A vibrating parts hopper has to stand partly behind our machine's deck, and this piece carries it. Measure from the deck's rear edge and top face, and from the hopper's centre line. The hopper rests on four rubber mounts, 20 mm across with M6 threads in their undersides, 76 above the deck: two lie 37 inside the edge and two 155 outside it, all 44 off the centre line. Full, it weighs 110 N, centred at most 59 outside the edge, and shakes at 50 Hz. The 12 mm deck has M6 threads 13 and 45 inside the edge, 74 off the centre line on both sides. Another machine begins 94 inside the edge. Its plugs and two cables need a free way underneath, 76 wide and 70 high, along the centre line. 120 a year.

The free way underneath rules out a solid block or a central post, so I choose a hat section, open at both ends. It is one piece of 3 mm mild steel, laser-cut and bent four times, with no welding.

The top is 124 wide and 76 high, which leaves a tunnel of 118 x 73. Its length of 252 runs from 56 inside the deck's edge to 196 outside, past both pairs of mounts. The feet stand out 22 mm on either side, so a key reaches the four deck screws from above. Their two corners at the far end, 196 behind the deck, are cut to a radius of 10 mm: left square, they could gash whoever comes to fill the hopper.

The load hangs outside the edge and tries to lift the inner screws, and so does the riser's own 18 N, centred 70 outside: (110 x 59 + 18 x 70) / 45 = 172 N, or 86 N each, which is little for M6. The upright webs give the overhang its depth, where a flat plate would bounce with the hopper. All holes are 6.6 mm.

The model, in CadQuery:

```python
"""Hopper riser. The deck's rear edge is at x = 195, and x runs inward over the deck; z = 0 is the deck's top, and y = 0 the hopper's centre line."""

import cadquery as cq

CLEAR = {3: 3.4, 4: 4.5, 5: 5.5, 6: 6.6, 8: 9}
RISER_H = 76
RISER_W = 124
RISER_L = 252
RISER_FOOT = 22
RISER_T = 3
RISER_CORNER = 10
RISER_SCREWS = (208, 240)
HOPPER_L = 250
HOPPER_FEET = (96, 44)
HOPPER_FEET_X = 136


def corners(dx, dy, x=0, y=0):
    return [(x + i * dx, y + j * dy) for i in (-1, 1) for j in (-1, 1)]


RISER_HOLES = [(x, s * (RISER_W + RISER_FOOT + 2) / 2) for x in RISER_SCREWS for s in (-1, 1)]


def hat(width, height, foot, t, plane, half_length):
    """Extrudes a hat section of sheet, bent to inner radius t."""
    x = width / 2
    under = [(-x - foot, 0), (t - x, 0), (t - x, height - t), (x - t, height - t), (x - t, 0), (x + foot, 0)]
    over = [(x + foot, t), (x, t), (x, height), (-x, height), (-x, t), (-x - foot, t)]
    body = plane.polyline(under + over).close().extrude(half_length, both=True)

    bends = lambda e: abs(e.Center().y) < x + t / 2
    inner = lambda e: t / 2 < e.Center().z < height - t / 2
    body = body.edges("|X").filter(lambda e: bends(e) and inner(e)).fillet(t)
    return body.edges("|X").filter(lambda e: bends(e) and not inner(e)).fillet(2 * t)


riser = hat(RISER_W, RISER_H, RISER_FOOT, RISER_T, cq.Workplane("YZ", origin=(HOPPER_L / 2, 0, 0)), RISER_L / 2)
riser = (
    riser.faces(">Z")
    .workplane(origin=(0, 0, 0))
    .pushPoints(RISER_HOLES + corners(*HOPPER_FEET, x=HOPPER_FEET_X))
    .hole(CLEAR[6])
)
far_corners = riser.edges("|Z and <X").edges("<Y or >Y")
riser = far_corners.fillet(RISER_CORNER)  # the feet's, behind the deck, where people fill the hopper

result = riser
```
